At the end of each folding arm of a survey drone, one piece holds the motor and houses its speed controller. Datum: where the rotor axis crosses the arm's axis; x runs outward.

- Arm: a 25 mm tube ending at x = -39, with a 3 mm pin hole underneath at x = -66.5 that sets its angle. The piece must come off for repair.
- The motor stands on a separate flat plate, 7 mm above the axis, held by M2.5 screws at x = -32 and 30.5, y = ±15.5.
- Controller: 44 × 24 × 10.3 mm, with a flat heat spreader below. It must shed its heat to the air. Its leads arrive through the tube. Where they enter the housing, a glued nylon liner keeps them off the metal edge: 11.9 mm outside, 10 mm bore, with a 14 mm rim on the tube's side.
- Thrust 21.5 N, torque 0.44 N·m.
- Folded, the body's edge is 33 mm from the arm's axis.
- Spray and sand get in and must get out.
- 200 a year.

Aluminium makes the housing its own heat sink, so I mill the mount from 6061-T6 and anodise it. At 200 a year a casting die is not worth making.

The box is 72 × 40 × 15 mm. The controller lies on its 1.5 mm floor, with propeller air passing beneath. Four corner bosses take the plate's screws, 9 mm deep. Two 3 mm holes drain the floor.

Two rings hold the tube over 31 mm in a 25.1 mm bore. The inner ring is slit and closed by two M2.5 screws in side lugs, so the mount can be taken off again. The ring next to the box stays whole, and a shoulder in it stops the tube. Between the rings the metal above and below is cut away to save mass. A pin hole under the slit ring sets the rotor upright.

A 12 mm way leads from the tube into the box for the leads and their liner, whose rim rests on the shoulder.

CAD program (build123d, mm):

```python
"""Motor mount. About the point where the rotor axis crosses the arm's."""

from build123d import *

M25, M25_CLEAR = 2.5, 2.9
PIN_D = 3
TUBE_D = 25
SEAT_LEAD = 0.4
WAY_D = 12  # cable ways
BOX_IN, BOX_OUT, BOX_W, BOX_TOP, BOX_BOTTOM, BOX_R = -37, 35, 40, 7, -8, 3
BOX_WALL, BOX_FLOOR, BOX_SCREW_DEEP = 3, 1.5, 9
BOX_SCREWS = [(x, y) for x in (-32, 30.5) for y in (-15.5, 15.5)]
PANEL_L, PANEL_H, PANEL_DEEP, PANEL_R = 60, 9, 1.2, 1.6
RING_D, RING_L, NECK_END, RAIL_H = 31, 7, -70, 12
SLIT_W, SLIT_END, LUG_Y, LUG_SPOT = 1.6, -46, 16.5, 5
WINDOW_H, WINDOW_R = 20, 3.5
TUBE_END, TUBE_SEAT = -39, TUBE_D + 0.1
DRAIN_D, DRAIN_X = 3, (-30, 28)
BOTTOM = (Align.CENTER, Align.CENTER, Align.MIN)
HANGING = (Align.CENTER, Align.CENTER, Align.MAX)
SIDES = (1, -1)


def rounded(corners):
    """A polygon from (x, y, corner radius)."""
    with BuildSketch() as shape:
        Polygon(*[c[:2] for c in corners], align=None)
        for x, y, r in corners:
            if r:
                fillet(shape.vertices().sort_by_distance((x, y, 0))[0], r)
    face = shape.sketch.face()
    return face if face.normal_at().Z > 0 else -face


LUG_X = NECK_END + RING_L / 2  # the first ring's lugs and index pin


def neck_section():
    """The clamp end of the mount, seen along the arm: a ring with two lugs."""
    with BuildSketch() as section:
        Circle(RING_D / 2)
        Rectangle(BOX_W, RAIL_H)
        fillet(section.vertices().filter_by(lambda v: abs(v.X) < RING_D / 2), 3.2)
    return section.sketch


def box_room():
    """The speed controller's pocket, with a boss left in each corner."""
    with BuildSketch() as room:
        with Locations(((BOX_IN + BOX_OUT) / 2, 0)):
            Rectangle(BOX_OUT - BOX_IN - 2 * BOX_WALL, BOX_W - 2 * BOX_WALL - 14)
            Rectangle(BOX_OUT - BOX_IN - 2 * BOX_WALL - 12, BOX_W - 2 * BOX_WALL)
        fillet(room.vertices(), 2.8)
    return room.sketch


NECK_GAP = (NECK_END + RING_L, BOX_IN - RING_L)  # between the rings


def neck_windows():
    """Above and below the tube, seen from the side."""
    with BuildSketch() as windows:
        with Locations(*[(sum(NECK_GAP) / 2, j * (RAIL_H + WINDOW_H) / 2) for j in SIDES]):
            RectangleRounded(NECK_GAP[1] - NECK_GAP[0], WINDOW_H, WINDOW_R)
    return Plane.XZ * windows.sketch


def side_panel():
    with BuildSketch() as panel:
        with Locations(((BOX_IN + BOX_OUT) / 2, (BOX_TOP + BOX_BOTTOM) / 2)):
            RectangleRounded(PANEL_L, PANEL_H, PANEL_R)
    return Plane.XZ * panel.sketch


with BuildPart() as mount:
    extrude(Plane.YZ.offset(NECK_END) * neck_section(), BOX_IN - NECK_END)
    extrude(neck_windows(), BOX_W, both=True, mode=Mode.SUBTRACT)
    with Locations(*[((NECK_GAP[0] + BOX_IN) / 2, j * (RING_D / 2 + 5)) for j in SIDES]):  # the lugs stay on the first ring only
        Box(BOX_IN - NECK_GAP[0], 10, RING_D, mode=Mode.SUBTRACT)
    plan = [(BOX_IN, -BOX_W / 2, 0), (BOX_OUT, -BOX_W / 2, BOX_R), (BOX_OUT, BOX_W / 2, BOX_R), (BOX_IN, BOX_W / 2, 0)]
    extrude(Pos(0, 0, BOX_BOTTOM) * rounded(plan), BOX_TOP - BOX_BOTTOM)
    extrude(Pos(0, 0, BOX_BOTTOM + BOX_FLOOR) * box_room(), BOX_TOP - BOX_BOTTOM, mode=Mode.SUBTRACT)
    for side in SIDES:
        extrude(Pos(0, side * BOX_W / 2) * side_panel(), PANEL_DEEP, both=True, mode=Mode.SUBTRACT)
    with Locations(Plane.YZ.offset(NECK_END)):
        Cylinder(TUBE_SEAT / 2, TUBE_END - NECK_END, align=BOTTOM, mode=Mode.SUBTRACT)
        Cone(TUBE_SEAT / 2 + SEAT_LEAD, TUBE_SEAT / 2, SEAT_LEAD, align=BOTTOM, mode=Mode.SUBTRACT)
        Cylinder(WAY_D / 2, BOX_IN - NECK_END + BOX_WALL + 1, align=BOTTOM, mode=Mode.SUBTRACT)
    with BuildSketch(Plane.XZ):  # the slit that lets the first ring close
        with Locations((NECK_END, 0)):
            SlotOverall(2 * (SLIT_END - NECK_END), SLIT_W)
    extrude(amount=BOX_W, both=True, mode=Mode.SUBTRACT)
    with Locations((LUG_X, LUG_Y), (LUG_X, -LUG_Y)):
        Cylinder(M25 / 2, RING_D, align=BOTTOM, mode=Mode.SUBTRACT)
        Cylinder(M25_CLEAR / 2, RING_D, align=HANGING, mode=Mode.SUBTRACT)
    with Locations(*[(LUG_X, j * LUG_Y, -RAIL_H / 2) for j in SIDES]):  # spot faces for the screw heads
        Cylinder(LUG_SPOT / 2, RING_D, align=HANGING, mode=Mode.SUBTRACT)
    with Locations((LUG_X, 0)):
        Cylinder(PIN_D / 2, RING_D, align=HANGING, mode=Mode.SUBTRACT)
    with Locations(*[(x, 0) for x in DRAIN_X]):
        Cylinder(DRAIN_D / 2, RING_D, align=HANGING, mode=Mode.SUBTRACT)
    with Locations(*[(x, y, BOX_TOP) for x, y in BOX_SCREWS]):
        Hole(M25 / 2, BOX_SCREW_DEEP)

result = mount.part
```
